The small pinion that turns a robot's thumb needs support at its outer end, and a cover. Datum: the pinion's axis and the face of the plate on which this part sits; z points away from the plate, v toward the thumb.

The bearing is an MR95, 5 × 9 × 3 mm. The pinion's collar, 5.5 mm across, stops 0.05 mm below the datum face, and its journal ends at z 3. The bearing must not be able to leave in either direction.

The plate has M2 threads at ±8 mm, v 0.3, and 2 mm dowels at ±5.6 mm, v −4.6, which stand out 2.5 mm. A shell opening leaves 3.3 mm round each screw's centre and 3.0 mm round each dowel's. Above the datum face, the turning thumb base sweeps to within 7.4 mm of the axis on the +v side, and its hood passes over this part from z 4.6. Below that face its rim comes within 3.3 mm of the axis, with its top at z −0.4.

The teeth push the bearing sideways with up to 70 N. 100 a year.

The bearing must line up with another one in the plate, so position matters more than strength. I mill the guard from 7075 and bore the seat in the same setting as the dowel holes.

The seat is bored from the plate's side, 8.988 mm across for a light press and 3.1 mm deep. Beyond it a lip of 0.8 mm with an 8 mm bore stops the bearing going outward, and the pinion's collar stops it coming back. That leaves 0.15 mm of end room and needs no retaining ring. The total thickness is 3.9 mm, which leaves 0.7 mm under the passing hood.

One dowel has a round hole. The other has a slot that points at the first, so the spacing of the two dowels can't jam the fit. Two countersunk M2 screws hold the guard down.

The outline follows the screws, the dowels and the seat. It leaves 1.4 mm outside the bearing and reaches 5.9 mm toward the thumb base, 1.5 mm clear of its sweep and 0.4 mm above its rim.

The model, in CadQuery:

```python
"""Pinion guard. Covers the turn pinion, and holds its outer bearing between a lip and the pinion's collar.

The face on the plate is at z = 0, y runs along v, and the pinion's axis stands at x 11, y 33.
"""

import math
import cadquery as cq

SLIP = 0.02  # on a hole whose pin is bonded or clamped
SEAT_FIT = 0.012  # off the seat of a ball bearing (N7)
LEAD = 0.3  # lead-in of holes and shaft ends
DOWEL_SLOT = 0.3  # each way, in the slot of a dowel that only clocks a piece about its pilot or first dowel
CLEAR = {1.6: 1.8, 2: 2.2, 2.5: 2.7, 3: 3.4, 4: 4.5}
SUNK = {2: 4.5, 2.5: 5.6}  # ISO 10642 heads
END_FLOAT = 0.1
THUMB = (11, -33, 60)
MODULE = 0.5
TURN_PINION = 13
TURN_WHEEL = 95
TURN_CENTRES = MODULE * (TURN_PINION + TURN_WHEEL) / 2
PINION_BEARING = (5, 9, 3)
GUARD_SEAT, GUARD_LIP = PINION_BEARING[2] + END_FLOAT, (8, 0.8)  # depth of the bearing's seat in the guard; bore and thickness of the lip that shuts it in
GUARD_T = GUARD_SEAT + GUARD_LIP[1]
TURN_MOTOR = complex(THUMB[0], THUMB[2] - TURN_CENTRES)
GUARD_SCREWS, GUARD_DOWELS = ([TURN_MOTOR + complex(side * x, z) for side in (-1, 1)] for x, z in ((8, 0.3), (5.6, -4.6)))


def flat(point):
    return (point.real, point.imag)


def outline(*corners):
    """A closed wire that runs anticlockwise round the circles (centre, radius)."""
    runs = []
    for (a, ra), (b, rb) in zip(corners, corners[1:] + corners[:1]):
        lean = (rb - ra) / abs(b - a)
        out = -1j * (b - a) / abs(b - a) * complex(math.sqrt(1 - lean**2), -lean)
        runs.append((a + ra * out, b + rb * out, out))
    wire = cq.Workplane("XY").moveTo(*flat(runs[-1][1]))
    for k, (centre, radius) in enumerate(corners):
        (_, _, before), (end, onward, after) = runs[k - 1], runs[k]
        middle = centre + radius * (before + after) / abs(before + after)
        wire = wire.threePointArc(flat(middle), flat(end)).lineTo(*flat(onward))
    return wire.close()


def guard_corners():
    return [(GUARD_SCREWS[0], 2.9), *((point, 2.6) for point in GUARD_DOWELS), (GUARD_SCREWS[1], 2.9), (TURN_MOTOR, PINION_BEARING[1] / 2 + 1.4)]


axis, seat = flat(TURN_MOTOR), (PINION_BEARING[1] - SEAT_FIT) / 2
pinned, clocked = (flat(point) for point in GUARD_DOWELS)
dowel = 2 + SLIP

# bearing seat, dowel hole and dowel slot
guard = (
    outline(*guard_corners())
    .extrude(GUARD_T)
    .pushPoints([axis])
    .circle(seat)
    .cutBlind(GUARD_SEAT)
    .pushPoints([clocked])
    .slot2D(dowel + 2 * DOWEL_SLOT, dowel)
    .cutThruAll()
    .faces(">Z")
    .workplane(origin=(0, 0, 0))
    .pushPoints([pinned])
    .cskHole(dowel, dowel + 2 * LEAD, 90)
)

# their lead-ins on the plate's side
mouths = [edge for wire in guard.faces("<Z").val().innerWires() for edge in wire.Edges()]
guard = guard.newObject(mouths).chamfer(LEAD)

# bore of the lip, and screw holes
result = (
    guard.faces(">Z")
    .workplane(origin=(0, 0, 0))
    .pushPoints([axis])
    .hole(GUARD_LIP[0])
    .pushPoints([flat(screwed) for screwed in GUARD_SCREWS])
    .cskHole(CLEAR[2], SUNK[2], 90)
)
```
